Each end of a hydraulic lift cylinder has an eye of 16 mm bore and 20 width, which hangs between two painted steel lugs 24 apart, with 13 mm holes. An M12 bolt clamps the lugs with about 30 kN, yet the eye must still swing freely and shift a little sideways. Design the piece between bolt and eye: it sees up to 13 kN from the cylinder, in water and grit, and 240 are needed a year.

The bolt needs something solid to clamp, and the eye needs something smooth to turn on. A plain tube gives both. It is 23.7 long, 0.3 less than the gap to allow for the lugs' paint, so the eye keeps nearly 2 mm of float on each side.

There is little room for wall: 15.9 outside for the eye, 12.2 inside for the bolt. Between the lugs' 13 mm holes and the 0.3 chamfers the end faces bear on only 51 mm², so the clamp force presses with 30,000 / 51 = 590 MPa. Soft stainless would yield. I use 420, which resists rust and hardens to 50 HRC.

The cylinder's 13 kN on 15.9 × 20 mm is 41 MPa, and the hard surface stands up to the grit. The sleeve is turned and reamed, faced square at both ends so that the bolt doesn't bend, hardened, and then ground on the outside, where the eye runs. Passivation finishes it.

CAD program (CadQuery, mm):

```python
"""Cylinder sleeve."""

import cadquery as cq

CYL_PIN = 16
CYL_GAP = 24
CYL_BOLT = 12


def tube_profile(outside, inside, length, edge=0.3):
    return [(inside / 2, 0), (outside / 2 - edge, 0), (outside / 2, edge), (outside / 2, length - edge), (outside / 2 - edge, length), (inside / 2, length)]


CYL_SLEEVE = tube_profile(CYL_PIN - 0.1, CYL_BOLT + 0.2, CYL_GAP - 0.3)  # shorter than its gap by the paint

sleeve = cq.Workplane("XZ").polyline(CYL_SLEEVE).close().revolve(360, (0, 0), (0, 1))

result = sleeve
```
